The ABS hood of a robot slides open on two drawer slides, one at each side. This part joins hood and slide, and no fixing may show outside. 200 a year.

The slide's moving rail is upright and 29.8 mm high. Three M4 screws come through it, 55 mm apart in a level row, and reach 6.8 mm past its face. At the height of the screws the hood's inner face is 11.7 mm from the rail. The gap closes by 0.031 mm for each mm upward.

When staff lean on the open hood, one side can take all 150 N downward, acting up to 300 mm ahead of the middle screw. The hood is set in a jig when the parts are joined, and is later taken off by the screws alone.

What is missing between rail and hood is a wedge, so that is the part: 12.3 mm thick at the bottom and 11.2 mm at the top. With the taper in the block, the hood lies flat on it and the slide stays upright.

ABS bonds to the ABS hood with solvent and leaves no mark outside. The block is sawn from bevelled strip, which needs no mould.

The bonded face has to take the hand's moment, 150 x 0.3 = 45 N·m. At 150 x 36 mm its far corner sees 45,000 x 77 / 10.7 million = 0.32 MPa of shear from that, and 0.03 MPa more from the direct load. The length does most of this work, and it also takes in all three screws with 20 mm beyond the outer ones.

The 5 mm holes take M4 brass inserts, 8 mm long, so the hood can come off repeatedly without wearing threads in plastic.

The model, in CadQuery:

```python
"""Hood block."""

import cadquery as cq

DECK_Z = 352  # top of the base
MODULE_Y = 244
WALL = 3
SIDE_LEAN = 0.031  # the flanks lean in, mm a mm
SHEET = 2
FRAME_Y = 210  # inner faces of the cheeks
SLIDE_DEEP = 12.7
SLIDE_Z = 500
SLIDE_MOVING = (30, 85, 140)
HOOD_BLOCK, HOOD_BLOCK_X = (150, 36), 10


def flank_y(z, wall):
    """The inner face of hood or shell."""
    return MODULE_Y - wall - SIDE_LEAN * (z - DECK_Z)


def drill(plane, points, d, depth):
    """Holes from a plane, against its z."""
    return cq.Workplane(plane).pushPoints(points).circle(d / 2).extrude(-depth)


def block_section():
    """The hood block's wedge, between the slide and the hood's leaning flank, as (y, z)."""
    half = HOOD_BLOCK[1] / 2
    return [(0, -half), *((flank_y(SLIDE_Z + z, WALL) - FRAME_Y - SHEET - SLIDE_DEEP, z) for z in (-half, half)), (0, half)]


def block_holes():
    return [x - HOOD_BLOCK_X - HOOD_BLOCK[0] / 2 for x in SLIDE_MOVING]


wedge = (
    cq.Workplane("YZ")
    .polyline(block_section())
    .close()
    .extrude(HOOD_BLOCK[0] / 2, both=True)
    .cut(drill("XZ", [(x, 0) for x in block_holes()], 5, 20))
)

result = wedge
```
